This is the outer cover of a right prosthetic foot, worn in 26 cm shoes with a 10 mm heel and in toe-post sandals. Measure from the vertical screw axis and the ground under the ball. It encloses a finished core of wood, foam and rubber, which reaches 192 mm ahead in the big toe, 160 mm ahead at the other toes and about 55 mm behind, with its sole about 5 mm up at the ball and 15 mm at the heel. The core's level top, 88.5 mm up, must stay bare. On the axis, a 29 mm hole runs up through the core to a loose 28 mm washer, whose underside is 53.5 mm up; the washer must be held there, and a screw head 16 mm across must pass. The sole bends 20° at the ball in each step under 1,950 N, in sweat and rain. We need 6,000 a year.

The cover must bend with the core and keep water off it. Integral-skin polyurethane foam does both: it closes its own surface as it foams, and bonds to the core in the mould. At 0.4 g/cm³ it stays light.

The sole is about 5 mm thick and the back of the heel about 3 mm. The toes run to 202 mm ahead, which makes the foot about 260 mm long. An open gap of about 5 mm beside the big toe takes the sandal's post; its root lies 52 mm behind the toe's tip.

Foam also lines the 29 mm hole down to 18 mm. That leaves 1 mm round the screw head, and the 5.5 mm wall holds the washer in its seat.

The mould parts along a line that runs low round the toes and climbs at the inner ankle, above most of the bulge there. The trimmed seam stands 0.3 mm proud.

The part in CadQuery (millimetres):

```python
"""Skin."""

import math
import cadquery as cq

HEEL_HEIGHT = 10
SYSTEM_HEIGHT = 67  # heel sole to the centre of the dome on the leg adapter, which is screwed onto the core's top
DOME_SINK = 11.5  # the dome's centre lies this far under the top face
TOP = HEEL_HEIGHT + SYSTEM_HEIGHT + DOME_SINK
FOOT_ROWS = [
    (58, -30, 22, 42, 24, 102, 91, 14, 6, 2.2, 3.2),
    (38, -32, 24, 49, 23, 102, 114, 10.5, 8, 2.2, 3.5),
    (18, -34, 28, 86, 22, 102, 127, 8, 13, 2.2, 3.9),
    (-2, -34, 34, 83, 21, 103, 126, 11, 14, 2.1, 3.9),
    (-22, -34, 37, 72, 19, 103, 110, 14, 13, 1.8, 3.8),
    (-42, -32, 42, 53, 17, 98, 86, 16, 11, 1.5, 3.6),
    (-62, -30, 48, 42, 15, 90, 60, 13, 7, 1.4, 3.6),
    (-82, -29, 54, 32, 13, 81, 41, 7, 4, 1.6, 3.4),
    (-102, -29, 57, 26, 12, 65, 31, 0.5, 1, 1.8, 3.3),
    (-122, -30, 57, 17, 12, 43, 32, -1, 0, 2.2, 3.3),
    (-142, -30, 54, 16, 12, 40, 30, 3, 1, 2.8, 3.1),
    (-162, -27, 54, 16, 13, 35, 28, 8, 3, 3.2, 3),
    (-182, -26.5, 54, 16, 13, 32, 28, 10, 6, 3, 3),
    (-202, -21.5, 54, 15, 14, 31, 28, 9, 9, 3, 3),
]
SWELLS = [
    (3, 78, -1, 22, 13, 6),  # inner ankle bone
    (2, 86, 1, 22, 16, 7),  # outer ankle bone
    (14, 55, -1, 20, 14, -1),  # hollow under the inner ankle
    (-16, 52, 1, 26, 16, -2),  # hollow ahead of the outer ankle
    (34, 80, -1, 19, 28, -5),  # inner hollow beside the heel tendon
    (32, 72, 1, 16, 26, 1),  # outer side of the heel tendon
    (-123, 19, -1, 19, 21, 5),  # ball
    (-164, 24, -1, 11, 18, -1),  # waist of the big toe
    (-180, 26, -1, 10, 9, 1.5),  # its knuckle
]
TOES = [
    dict(tip=-202, round=13, full=(2.8, 1.1), lanes=50, knuckles=[(-178, 7, 0.5), (-148, 8, 1.5)], nail=(-192.5, -10.5, 28.3, 18, 20, 11, 7, -8, 24, 3.5),
         rows=[(-130, None, -11, 37, 4), (-142, None, -10, 36, 5), (-154, None, -7, 35, 7), (-166, None, -4.5, 31.5, 8.5), (-178, None, -1, 31.5, 8), (-190, None, 0, 30, 7.5), (-202, None, 0, 31, 13)]),
    dict(tip=-196.5, round=8, full=(1.6, 1.2), lanes=36, knuckles=[(-164, 5, 0.7), (-171, 3, -0.8), (-176, 3, 0.6)], nail=(-191, 12.5, 20.4, 10, 11, 27, 0, -5, 13, 2),
         rows=[(-130, -6, 15, 34, 2), (-142, -5, 15, 33.5, 4), (-154, -1, 16, 33.5, 6), (-166, 2, 18, 33, 7), (-178, 4, 20, 27.5, 8), (-190, 4, 22, 21.5, 8), (-202, 4, 22, 18, 10)]),
    dict(tip=-192, round=8, full=(1.6, 1.2), lanes=18, knuckles=[(-168, 5, 0.8), (-157, 5, -0.6)], nail=(-187, 26.5, 18.1, 9, 9, 23, 0, -8, 11, 2),
         rows=[(-130, 9, 29, 35, 2), (-142, 10, 29, 35, 3), (-154, 12, 30, 34, 5), (-166, 15, 32, 28.5, 6), (-178, 18, 34, 22.5, 7), (-190, 20, 35, 18, 8), (-202, 20, 35, 16, 9)]),
    dict(tip=-181, round=8, full=(1.6, 1.2), lanes=19, knuckles=[(-134, 9, 1.4)], nail=(-176, 39, 17.4, 9, 8, 23, 0, -8, 10, 2),
         rows=[(-118, 23, 44, 36, 1), (-130, 24, 44, 34, 2), (-142, 25, 44, 32, 4), (-154, 27, 44, 26.5, 5), (-166, 30, 45, 21.5, 6), (-178, 32, 46, 17.5, 8), (-190, 32, 46, 15, 9)]),
    dict(tip=-164.5, round=7, full=(1.6, 1.3), lanes=23, knuckles=[(-154, 4, 0.5)], nail=(-160, 48, 18.6, 7, 7, 23, 0, -4, 8, 1.8),
         rows=[(-106, 38, None, 30, 1), (-118, 38, None, 30, 1), (-130, 38, None, 28, 2), (-142, 39, None, 25, 4), (-154, 40, None, 21, 6), (-166, 41, None, 18, 8), (-178, 43, None, 16, 10)]),
]
NAIL_FULL, NAIL_EDGE, NAIL_ALONG = 2.3, 0.6, 0.7  # how full a nail's oval is (2: an ellipse); the rounding of its free edge; its vault lengthwise, as a share of that across
FOOT = dict(rows=FOOT_ROWS, toes=TOES, swells=SWELLS, heel_round=30, heel_lean=0.185, land=0.3, flash=0.3, cleft=-150, spring=4.5, steps=64)
INNER_ROWS = [
    (55, -27, 18, 41, 29, 95, 90, 19, 11, 1.9, 3.3),
    (35, -27, 20, 54, 27, 98, 106, 14, 14, 1.9, 3.8),
    (15, -28, 24, 69, 24, 106, 111, 13, 18, 1.9, 4),
    (-5, -29, 29, 73, 23, 101, 117, 17, 18, 1.6, 4),
    (-25, -29, 32, 65, 21, 101, 106, 20, 18, 1.2, 3.9),
    (-45, -27, 38, 52, 18, 91, 74, 20, 16, 1.4, 3.8),
    (-65, -25, 44, 40, 16, 80, 51, 17, 12, 1.6, 3.8),
    (-85, -24, 49, 30, 14, 73, 34, 11, 9, 1.8, 3.6),
    (-105, -25, 52, 23, 12, 55, 25, 5, 6, 1.9, 3.4),
    (-125, -30, 51, 16, 12, 37, 25, 5, 4, 2.1, 3.3),
    (-145, -26, 46, 16, 13, 32, 23, 9, 8, 2.5, 3.1),
    (-165, -22, 40, 18, 14, 30, 22, 12, 8, 2.8, 3),
    (-185, -21, 42, 19, 15, 27, 22, 15, 12, 3, 3),
    (-205, -18, 42, 21, 16, 25, 22, 16, 15, 3, 3),
]
INNER_SWELLS = [(3, 80, -1, 22, 14, 6), (2, 86, 1, 22, 16, 7), (34, 80, -1, 19, 28, -4)]
INNER_TOES = [
    dict(tip=-192, round=7, full=(1.5, 1.5), lanes=16, knuckles=[], nail=None,
         rows=[(-106, None, -13, 44, 6), (-130, None, -14, 33, 8), (-154, None, -13, 29, 13), (-178, None, -6, 25, 13), (-202, None, -6, 23, 15)]),
    dict(tip=-160, round=13, full=(1.8, 1.8), lanes=22, knuckles=[], nail=None,
         rows=[(-110, -5, None, 32, 5), (-130, -3, None, 25, 7), (-150, 2, None, 20.5, 11), (-170, 7, None, 20, 11)]),
]
INNER = dict(rows=INNER_ROWS, toes=INNER_TOES, swells=INNER_SWELLS, heel_round=28, heel_lean=0.25, land=1, flash=0, cleft=-137, spring=0, steps=22)
HEEL_BULGE_Z = 31  # the back of the heel leans forward about this height
FOREFOOT_X = -90  # from here on the sections follow the toes
TOE_ROOT_LENGTH, TOE_ROOT_SKEW, TOE_ROOT_LEAD = 26, 0.7, 3  # the toes grow out of the instep along a slanted line, which starts this far behind the sandal gap
CLEFT_LIP = (6, 16)  # how far back the sandal gap's root is rounded, above and below
CLEFT_HOLLOW, CLEFT_HOLLOW_SIZE = (0.2, 0.55), (14, 6.5)  # the foot thins toward it by these shares, above and below; half length and half width of those hollows
SPRING_LENGTH = 15  # the part of the big toe's seam that turns up
GROOVE_SHARPNESS = 5  # the higher, the less the grooves between the toes are filled
FLANK_CROWD, SEAM_CROWD, TOE_CROWD = 0.15, 0.3, 0.7  # how the surface's points gather at the flanks, at the seam and over the nails
SEAT_D = 29
SEAT_Z = TOP - 31
ACCESS_D = 18  # the skin lines the hole in the sole down to this size
WASHER_T = 4
SCREW_Z = SEAT_Z - WASHER_T


def mix(a, b, t):
    return a + (b - a) * t


def ease(t):
    """A smooth step from 0 to 1."""
    t = min(max(t, 0), 1)
    return t * t * (3 - 2 * t)


def crowded(t, within):
    """From 0 to 1, but with even steps of t crowding toward 0 within this share of the way."""
    return t * t * (1 + within) / (t + within)


def arch(rise, full):
    """The height of a rounded section, from 0 at its edge (rise 0) to 1 at its crown (rise 1)."""
    rise = min(max(rise, 0), 1)
    return math.sqrt(full * rise / (full * rise + 1 - rise))


def faired(rows, x):
    """The sizes at x, on fair curves (cubic B-splines) along evenly spaced rows."""
    v = (x - rows[0][0]) / (rows[1][0] - rows[0][0])
    k = min(max(math.floor(v), 0), len(rows) - 2)
    t = min(max(v - k, 0), 1)
    w = [(1 - t) ** 3 / 6, (3 * t**3 - 6 * t * t + 4) / 6, (-3 * t**3 + 3 * t * t + 3 * t + 1) / 6, t**3 / 6]
    if k == 0:
        w = [0, w[1] + 2 * w[0], w[2] - w[0], w[3]]
    if k == len(rows) - 2:
        w = [w[0], w[1] - w[3], w[2] + 2 * w[3], 0]
    near = [rows[min(max(k + i, 0), len(rows) - 1)][1:] for i in (-1, 0, 1, 2)]
    return [None if a is None else a * w[0] + b * w[1] + c * w[2] + d * w[3] for a, b, c, d in zip(*near)]


def station(form, x, across):
    """The body at x, at a share of its width from the inner side: x, y, the seam's z, the heights above and below it, and the share of the row's width."""
    y0, y1, seam0, seam1, roof0, roof1, sole0, sole1, full_up, full_down = faired(form["rows"], x)
    heel = 1 - (max(x - form["rows"][0][0] + form["heel_round"], 0) / form["heel_round"]) ** 2
    share, rise = 0.5 + (across - 0.5) * math.sqrt(heel), 4 * across * (1 - across)
    seam = mix(seam0, seam1, share)
    above = (mix(roof0, roof1, share) - seam) * arch(rise, full_up)
    below = (seam - mix(sole0, sole1, share)) * arch(rise, full_down) * arch(heel, full_down)
    return x, mix(y0, y1, share), seam, above, below, share


def toe_sizes(form, toe, x):
    """One toe at x: the y of its middle, its half width, and the z of its top and its underside."""
    *sides, top, under = faired(toe["rows"], x)
    y0, y1 = (flank if side is None else side for side, flank in zip(sides, faired(form["rows"], x)))
    return (y0 + y1) / 2, (y1 - y0) / 2, top + sum(high * math.exp(-(((x - at) / long) ** 2)) for at, long, high in toe["knuckles"]), under


def toe_end(toe, x):
    """What the toe's round end leaves of its section at x, from 1 to 0 at the tip."""
    return 1 - max(1 + (toe["tip"] - x) / toe["round"], 0) ** 2


def fork(form, inner, outer):
    """The x at which two neighbouring toes part."""
    def edge(toe, side):
        middle, half = toe_sizes(form, toe, x)[:2]
        return middle + side * half * math.sqrt(toe_end(toe, x))

    x = max(inner["tip"], outer["tip"])
    while x < form["cleft"] and edge(inner, 1) < edge(outer, -1):
        x += 0.1
    return min(x, form["cleft"])


def sandal_gap(form, x):
    """The gap beside the big toe at x: the y of its middle, and its half width."""
    (big, big_half, *_), (second, second_half, *_) = (toe_sizes(form, toe, x) for toe in form["toes"][:2])
    return (big + big_half + second - second_half) / 2, (second - second_half - big - big_half) / 2


def toe_lanes(form, toe, neighbours):
    """Lines in plan that start on the instep, run along one toe and end on the seam round it."""
    def border(side, x):
        middle, half = toe_sizes(form, toe, x)[:2]
        other, other_half = toe_sizes(form, neighbours[side], x)[:2] if neighbours[side] else (middle, -half)
        return middle + side * min(half, (side * (other - middle) + half - other_half) / 2)

    root, count, steps, gap = toe["tip"] + toe["round"], toe["lanes"], form["steps"], sandal_gap(form, form["cleft"])[1]
    free = {side: fork(form, *(toe, other)[::side]) if other else root for side, other in neighbours.items()}
    reach = {side: math.pi / 2 + (x - root) / (2 * toe["round"]) if x > root else math.acos((root - x) / toe["round"]) for side, x in free.items()}
    first, last = (0.5 if other else 0 for other in neighbours.values())
    for j in range(count):
        place = (j + first) / (count - 1 + first + last)
        turn = mix(-reach[-1], reach[1], place)
        side = 1 if turn > 0 else -1
        if abs(turn) <= math.pi / 2:
            end_x, across, closed = root - toe["round"] * math.cos(turn), math.sin(turn), 0
        else:
            past = (abs(turn) - math.pi / 2) / (reach[side] - math.pi / 2)
            end_x, across = mix(root, free[side], math.sin(past * math.pi / 2) ** 1.4), side
            closed = side * gap * (1 - math.sqrt(1 - min(max(1 + (end_x - form["cleft"]) / gap, 0), 1) ** 2))
        # Lanes crowd toward a flank, where the skin is steep, and their points crowd toward the seam.
        flank = place if not first else 1 - place if not last else 1
        share = crowded(flank, FLANK_CROWD) if not first else 1 - crowded(flank, FLANK_CROWD) if not last else place
        middle, half = toe_sizes(form, toe, end_x)[:2]
        aside, length = middle + across * half - mix(border(-1, end_x), border(1, end_x), share), FOREFOOT_X - end_x
        lane = []
        for k in range(steps, -1, -1):
            u = k / steps
            left = length * mix(mix(crowded(u, SEAM_CROWD), u, (1 - flank) ** 8 / 2), u**8, TOE_CROWD)
            x = end_x + left
            lane.append((x, mix(border(-1, x), border(1, x), share) + closed + aside * math.exp(-left / toe["round"]) * (1 - left / length)))
        yield lane


def with_nail(nail, x, y, z):
    """The height z of a toe's top at x, y, lowered to the bed of its nail."""
    at_x, at_y, at_z, length, width, droop, roll, splay, vault, fold = nail
    way, far = math.atan2(y - at_y, x - at_x) - math.radians(splay), math.hypot(x - at_x, y - at_y)
    along, across = far * math.cos(way), far * math.sin(way)
    rim = (abs(2 * math.cos(way) / length) ** NAIL_FULL + abs(2 * math.sin(way) / width) ** NAIL_FULL) ** (-1 / NAIL_FULL)
    plate = at_z + along * math.tan(math.radians(droop)) + across * math.tan(math.radians(roll)) - (across**2 + NAIL_ALONG * along**2) / (2 * vault)
    sunk = (z - plate + math.hypot(z - plate, NAIL_EDGE)) / 2
    return z - sunk * ease(1 - (far - rim) / fold)


def forefoot(form, x, y):
    """The body at x, y, where it runs out into the toes, in the terms of station()."""
    y0, y1 = faired(form["rows"], x)[:2]
    _, _, seam, *body, share = station(form, x, (y - y0) / (y1 - y0))
    middle, gap = sandal_gap(form, x)
    seam += form["spring"] * max(1 + (form["toes"][0]["tip"] - x) / SPRING_LENGTH, 0) ** 2 * ease((middle - y) / gap + 0.5)
    toes = []
    for toe in form["toes"]:
        at, half, top, under = toe_sizes(form, toe, x)
        above, below = (high * arch(toe_end(toe, x) - ((y - at) / half) ** 2, full) for high, full in zip((top - seam, seam - under), toe["full"]))
        toes.append((max(with_nail(toe["nail"], x, y, seam + above) - seam, 0) if toe["nail"] else above, below))
    toes = [sum(high**GROOVE_SHARPNESS for high in half) ** (1 / GROOVE_SHARPNESS) for half in zip(*toes)]
    long, wide = CLEFT_HOLLOW_SIZE
    near = math.exp(-(((x - form["cleft"]) / long) ** 2) - ((y - middle) / wide) ** 2)
    from_gap = math.hypot(max(x - form["cleft"] + gap, 0), y - middle) - gap
    body = [high * (1 - hollow * near) * arch(1 - max(1 - from_gap / lip, 0) ** 3, 1) for high, hollow, lip in zip(body, CLEFT_HOLLOW, CLEFT_LIP)]
    grown = ease((form["cleft"] + TOE_ROOT_LEAD + TOE_ROOT_SKEW * max(y, 0) - x) / TOE_ROOT_LENGTH)
    above, below = (math.sqrt(mix(a * a, b * b, grown)) for a, b in zip(body, toes))
    return x, y, seam, above, below, share


def sculpted(form, x, y, z, share):
    """A point of the body with the swellings and the heel's lean on it."""
    for at_x, at_z, side, long, high, proud in form["swells"]:
        y += side * proud * (share if side > 0 else 1 - share) ** 2 * math.exp(-(((x - at_x) / long) ** 2) - ((z - at_z) / high) ** 2)
    return cq.Vector(x - form["heel_lean"] * ease(x / form["rows"][0][0]) * (z - HEEL_BULGE_Z), y, z)


def sections(form):
    """The points of the upper and the lower half of each section, from the heel to the line round the toes."""
    beside = [None, *form["toes"], None]
    toes = [[forefoot(form, *point) for point in lane] for i, toe in enumerate(form["toes"]) for lane in toe_lanes(form, toe, {-1: beside[i], 1: beside[i + 2]})]
    for lane in toes:
        lane[-1] = (*lane[-1][:3], 0, 0, lane[-1][5])
    heel, radius, last = form["rows"][0][0], form["heel_round"], len(toes) - 1
    xs = [heel - radius * (1 - math.cos(mix(0.03, math.pi / 2, k / 10))) for k in range(10)] + [mix(heel - radius, FOREFOOT_X, k / 22) for k in range(22)]
    lanes = [[station(form, x, mix(lane[0][5], (1 - math.cos(math.pi * i / last)) / 2, ease((x - FOREFOOT_X) / 60))) for x in xs] + lane for i, lane in enumerate(toes)]
    upper = [[sculpted(form, x, y, seam + above + form["land"], share) for x, y, seam, above, _, share in row] for row in zip(*lanes)]
    lower = [[sculpted(form, x, y, seam - below, share) for x, y, seam, _, below, share in row] for row in zip(*lanes)]
    # The flash stands out from the rim of the lower half.
    rim = [(j, 0) for j in range(len(lower) - 1)] + [(-1, i) for i in range(last + 1)] + [(j, last) for j in range(len(lower) - 2, -1, -1)]
    line = [lower[j][i] for j, i in rim]
    for (j, i), before, after in zip(rim[1:], line, line[2:]):
        lower[j][i] += cq.Vector(before.y - after.y, after.x - before.x, 0).normalized() * form["flash"]
    return upper, lower


def fair_edge(points):
    """The even cubic B-spline with these poles, drawn through its knots."""
    poles = [mix(points[1], points[2], -0.5), *points[2:-2], mix(points[-2], points[-3], -0.5)]
    knots = [points[0], *((a + b * 4 + c) * (1 / 6) for a, b, c in zip(poles, poles[1:], poles[2:])), points[-1]]
    tangents = [(points[1] - points[0]) * 3, (points[-1] - points[-2]) * 3]
    return cq.Edge.makeSpline(knots, tangents=tangents, parameters=[float(k) for k in range(len(knots))], scale=False)


def lofted(form):
    """The solid through the sections, cut level at the top face."""
    upper, lower = sections(form)
    wires = [
        cq.Wire.assembleEdges([fair_edge(a), cq.Edge.makeLine(a[-1], b[-1]), fair_edge(b[::-1]), cq.Edge.makeLine(b[0], a[0])])
        for a, b in zip(upper, lower)
    ]
    sides = [face for face in cq.Solid.makeLoft(wires).Faces() if face.geomType() == "BSPLINE"]
    ends = [cq.Face.makeFromWires(wires[0]), cq.Face.makeRuledSurface(fair_edge(upper[-1]), fair_edge(lower[-1]))]
    body = cq.Solid.makeSolid(cq.Shell.makeShell([*sides, *ends]))
    above = cq.Workplane("XY", origin=(0, 0, TOP)).box(200, 200, 60, centered=(True, True, False))
    return cq.Workplane(obj=body).cut(above)


def skin_insert():
    """What stands in the skin's mould: the core, with the washer on its seat."""
    return lofted(INNER).cut(cq.Workplane("XY").circle(SEAT_D / 2).extrude(SCREW_Z))


result = (
    lofted(FOOT)
    .cut(skin_insert())
    .cut(cq.Workplane("XY").circle(ACCESS_D / 2).extrude(SEAT_Z))
)
```
